All plug-in cables of a welding robot arrive at one panel; the cell's turntable has a terminal box that takes the same panel. Dimensions are from its centre, and up is as on that box: on the robot the panel sits upside down.

The panel closes a 140 x 122 mm window, round which there are M5 threads on a 160 x 140 mm rectangle. It carries two upright bulkhead sockets. Each needs a 35 x 60 mm opening and M4 fixings on 32 x 83 mm, and has a 43 x 93 mm flange. Behind it hangs a 110 x 44 mm circuit board with holes on 102 x 36 mm, on press-in standoffs for 4.2 mm holes. An M4 earth terminal also sits behind.

Plugs are pulled by hand, in a shop with spatter and dust. Nobody can reach behind the panel once it is on. 200 a year.

Everything must fit inside a 122 mm high window, so the sockets sit high and the board low. The sockets are 25 mm to each side and 16 mm up, which leaves 7 mm between their flanges. The board is centred 37 mm down and ends 2 mm inside the window's edge.

The panel is S235, 176 x 156 x 4 mm, with 6 mm corners. Four millimetres gives the M4 threads nearly six turns, so sockets and earth terminal screw straight into the plate, without nuts that nobody could hold. It also stays flat when a plug is pulled.

Outline, openings and holes are laser cut in one go, then the threads are tapped. Tumbling takes off the sharp edges, and powder coating protects the plate. The coating would clog the threads and the standoffs' holes, so these are plugged first. It would also insulate the earth terminal, so a 12 mm disc round the earth thread is masked on the back, and the terminal sits on bare steel. The earth thread is at 58 mm to the side and 40 mm up, beside a socket.

The model, in build123d:

```python
"""Connector plate."""

from dataclasses import dataclass
from functools import cache
from build123d import *

UP = (0, 0, 1)
FRONT = (1, 0, 0)
LEFT = (0, 1, 0)
PITCH = {3: 0.5, 4: 0.7, 5: 0.8, 6: 1, 8: 1.25, 10: 1.5, 12: 1.75, 16: 2, 20: 2.5}
CLEAR = {3: 3.4, 4: 4.5, 5: 5.5, 6: 6.6, 8: 9, 10: 11, 12: 13.5, 16: 17.5}
EDGE_BREAK = 0.3  # on the cut edges that a hand meets, of pieces too large to tumble


@dataclass
class Cut:
    """One machined feature, repeated at each of its spots."""

    kind: str  # face, bore, drill, blind (it ends in the drill's point), ream, tap, window or track
    out: tuple  # the way out of the metal
    spots: list  # the mouths; of a track its start, middle and end
    d: float | tuple  # length and width of a face or window
    depth: float = 0
    stock: float = 0  # rough metal that stands above the mouth
    cored: float = 0  # diameter that is open before the cut
    lead: float = 0
    through: bool = False
    pitch: float = 0  # of a fine thread


def facing(at, out):
    """The plane at a point that looks along out."""
    return Plane(at, x_dir=LEFT if abs(out[0]) > 0.9 else Vector(FRONT) - Vector(out) * out[0], z_dir=out)


def spots(at, out, points):
    return [facing(at, out).from_local_coords((*p, 0)) for p in points]


def corners(length, width, x=0, y=0):
    return [(x + i * length / 2, y + j * width / 2) for i, j in ((1, 1), (-1, 1), (-1, -1), (1, -1))]


def tapped(size, at, out, points, depth, **more):
    return Cut("tap", out, spots(at, out, points), size, depth, **more)


def drilled(d, at, out, points, depth, through=True, **more):
    return Cut("drill", out, spots(at, out, points), d, depth, through=through, **more)


CONNECTOR_PLATE = (176, 156, 4)
CONNECTOR_BOLTS = corners(160, 140)
SOCKET, SOCKET_BOLTS = (35, 60), corners(32, 83)  # cut-out and holes of a size 10B bulkhead housing
SOCKET_PLACES = {"Power socket": (-25, 16), "Signal socket": (25, 16)}
EARTH_AT = (-58, 40)
BOARD_BOLTS = corners(102, 36)
BOARD_AT = (0, -37)


def before_reaming(d):
    return round(d - (0.2 if d <= 13 else 0.5), 1)


@cache
def cutter(kind, d, depth, stock, lead, through):
    """What one round cut takes away, with its mouth on z = 0."""
    r = d / 2
    wall = [(r + lead, stock), (r + lead, 0), (r, -lead)] if lead else [(r, stock)]
    floor = [(r, -depth), (0, -depth)]
    if kind == "tap" and not through:
        core, run_out = (d - PITCH[d]) / 2, depth + 3 * PITCH[d]
        floor = [(r, -depth), (core, -depth), (core, -run_out), (0, -run_out - 0.6 * core)]
    if kind == "blind":
        floor = [(r, -depth), (0, -depth - 0.6 * r)]
    if kind == "ream" and not through:
        core = before_reaming(d) / 2
        floor = [(r, -depth), (core, -depth), (core, -depth - 0.5), (0, -depth - 0.5 - 0.6 * core)]
    return turned(list(dict.fromkeys([(0, stock), *wall, *floor])))


def turned(profile):
    """A solid of revolution about z from its (radius, z) corners."""
    with BuildPart() as body:
        with BuildSketch(Plane.XZ):
            Polygon(*profile, align=None)
        revolve(axis=Axis.Z)
    return body.part


def waste(cut):
    """What a face, window or track takes away."""
    plane = facing(cut.spots[0], cut.out)
    with BuildPart() as chips:
        with BuildSketch(plane):
            if cut.kind == "track":
                SlotArc(Edge.make_three_point_arc(*[plane.to_local_coords(p) for p in cut.spots]), cut.d)
            elif cut.kind == "window":
                RectangleRounded(*cut.d, 10)
            else:
                Rectangle(*cut.d)
        extrude(amount=cut.stock + 1 if cut.kind == "face" else -cut.depth)
    return chips.part


def machine(cuts):
    """Takes the cuts out of the piece that is being built."""
    for cut in cuts.values() if isinstance(cuts, dict) else cuts:
        if cut.kind in ("face", "window", "track"):
            add(waste(cut), mode=Mode.SUBTRACT)
        else:
            tool = cutter(cut.kind, cut.d, cut.depth, cut.stock, cut.lead, cut.through)
            with Locations(*[facing(p, cut.out) for p in cut.spots]):
                add(tool, mode=Mode.SUBTRACT)


def outline(points, radius=0):
    clockwise = sum(a[0] * b[1] - a[1] * b[0] for a, b in zip(points, [*points[1:], points[0]])) < 0
    with BuildSketch() as shape:
        Polygon(*(points[::-1] if clockwise else points), align=None)
        if radius:
            fillet(shape.vertices(), radius)
    return shape.sketch


def break_edges(piece):
    """Chamfers the edges that the flat piece which is being built has so far, on both sides."""
    under, *_, top = piece.faces().sort_by(Axis.Z)
    chamfer([*under.edges(), *top.edges()], EDGE_BREAK)


def plate(points, thickness, cuts=(), radius=0, broken=False):
    """A flat piece that stands on z = 0."""
    with BuildPart() as piece:
        extrude(outline(points, radius), amount=thickness, dir=UP)
        if broken:
            break_edges(piece)
        machine(cuts)
    return piece.part


def holes(size, points, thickness):
    """Clearance holes through a flat piece."""
    return drilled(CLEAR[size], (0, 0, thickness), UP, points, thickness)


def threads_in(size, points, thickness):
    return tapped(size, (0, 0, thickness), UP, points, thickness, through=True)


CONNECTOR_CUTS = [
    holes(5, CONNECTOR_BOLTS, CONNECTOR_PLATE[2]),
    drilled(4.2, (*BOARD_AT, CONNECTOR_PLATE[2]), UP, BOARD_BOLTS, CONNECTOR_PLATE[2]),
    threads_in(4, [EARTH_AT, *[(x + u, y + v) for x, y in SOCKET_PLACES.values() for u, v in SOCKET_BOLTS]], CONNECTOR_PLATE[2]),
]

with BuildPart() as piece:
    add(plate(corners(*CONNECTOR_PLATE[:2]), CONNECTOR_PLATE[2], CONNECTOR_CUTS, 6))
    with BuildSketch():
        with Locations(*SOCKET_PLACES.values()):
            RectangleRounded(*SOCKET, 2)
    extrude(amount=CONNECTOR_PLATE[2], mode=Mode.SUBTRACT)

result = piece.part
```
